Turning must become straight travel here: one plate on a motor shaft moves two gripper fingers. Datum: shaft axis, plate's underside, fingers closed, seen from the fingers.

- Each finger carries a roller, Ø4.5 × 2.3. They stand at x = ±7 and must reach ±11 while the shaft turns 90° clockwise, with an even force all the way. They are driven both ways.
- The shaft ends in a 3.715 mm square nose, 1.8 long, its corners chamfered by 1 mm, on a Ø4.9 shoulder. One flat faces 134°. The plate is pressed on. A bolt with a Ø6 washer is then tightened to 0.3 N·m, and the shaft must not take that torque.
- An M3 set screw, parallel to Y at x = -8.8, has its tip at y = -12.7 and must stop the plate when closed.
- The pocket is Ø32.5 × 2.5, its floor 0.2 below the plate. A ring on its lid, bore Ø30, reaches 1.2 down into it and is open only from 112° to 252°.

Torque reaches 0.35 N·m, 180 cycles a minute, greased. 2,000 a year.

Even force means an even rise, so the slots are Archimedean spirals: 4 mm in 90°, or 2.55 mm a radian. Their pressure angle falls from 20° to 13°. Each is 4.56 wide, 0.06 more than its roller, and runs 2° past both ends.

The plate is 2 mm of 16MnCr5, laser cut. Slots and centre hole are finished on the mill in one set-up, so both fingers move alike. The square is broached, and nitriding gives the flanks a hard skin.

The disc is Ø29, which leaves 1.1 mm outside the slots and clears the lid's ring by 0.5 mm. A lug reaches radius 15.9, 0.35 mm inside the pocket wall, and its flat face meets the set screw. The lug sweeps between 241° and 122°, within the ring's opening.

The square is 3.7 mm, so the nose is 0.015 tight. Its corners have R1, because sharp ones could crack the hard skin under the press fit. Two Ø3.2 holes hold the plate on the mill and again while the bolt is tightened.

CAD program (build123d, mm):

```python
"""Cam. Two Archimedean slots: turned clockwise by SWING, each pushes its roller out by STROKE."""

from math import atan2, cos, degrees, radians, sin, sqrt
from build123d import *

STROKE = 4  # of each finger
CLOSED_X = 7  # finger pin from the axis
SWING = 90  # of the shaft, and of the motor's vane on it
PORT_SIDE = 270
STOP_TIP = 12.7
CAM_ROLLER_D = 4.5
CAM_D = 29
CAM_T = 2
CAM_SLOT_PLAY = 0.06
CAM_SLOT_W = CAM_ROLLER_D + CAM_SLOT_PLAY
CAM_OVERRUN, CAM_ARCS = 2, 3  # degrees past each end; arcs to a flank
LUG_R, LUG_BACK, LUG_ROOT = 15.9, 220, 212
KEY_AF, KEY_CORNER = 3.7, 1  # broached square; its wide corners spare the nitrided case in the press fit
SPANNER_HOLE, SPANNER_R, SPANNER_ANGLE = 3.2, 11, 135  # two holes hold the cam on the mill and against the joint bolt's torque
STOPPER_SWING = SWING + 2  # leaves the closed end to the set screw
VANE_CLOSED = PORT_SIDE - 180 - STOPPER_SWING / 2 + SWING


def polar(radius, angle):
    return radius * cos(radians(angle)), radius * sin(radians(angle))


def cam_track(angle, offset=0):
    """A point of the spiral that a roller follows, or of a curve that runs beside it, outward by offset."""
    rise = STROKE / radians(SWING)
    radius = CLOSED_X + rise * radians(angle)
    (x, y), (dx, dy) = polar(radius, angle), polar(offset, angle - degrees(atan2(rise, radius)))
    return x + dx, y + dy


def cam_flank(offset):
    """Ends and middles of the arcs that make one flank of a cam slot."""
    step = (SWING + 2 * CAM_OVERRUN) / (2 * CAM_ARCS)
    return [cam_track(k * step - CAM_OVERRUN, offset) for k in range(2 * CAM_ARCS + 1)]


def lug_corners():
    """From the root of the stop face round the lug to the foot of its back."""
    return [(-sqrt((CAM_D / 2) ** 2 - STOP_TIP ** 2), -STOP_TIP), (-sqrt(LUG_R ** 2 - STOP_TIP ** 2), -STOP_TIP),
            polar(LUG_R, LUG_BACK), polar(CAM_D / 2, LUG_ROOT)]


outer, inner = cam_flank(CAM_SLOT_W / 2), cam_flank(-CAM_SLOT_W / 2)
with BuildSketch() as slot:
    with BuildLine():
        for flank in (outer, inner):
            for k in range(0, 2 * CAM_ARCS, 2):
                ThreePointArc(*flank[k:k + 3])
        SagittaArc(inner[-1], outer[-1], CAM_SLOT_W / 2)
        SagittaArc(outer[0], inner[0], CAM_SLOT_W / 2)
    make_face()
with BuildPart() as cam:
    with BuildSketch():
        Circle(CAM_D / 2)
        Polygon((0, 0), *reversed(lug_corners()), align=None)
        with PolarLocations(0, 2):
            add(slot.sketch, mode=Mode.SUBTRACT)
        RectangleRounded(KEY_AF, KEY_AF, KEY_CORNER, rotation=VANE_CLOSED, mode=Mode.SUBTRACT)
        with PolarLocations(SPANNER_R, 2, SPANNER_ANGLE):
            Circle(SPANNER_HOLE / 2, mode=Mode.SUBTRACT)
    extrude(amount=CAM_T)

result = cam.part
```
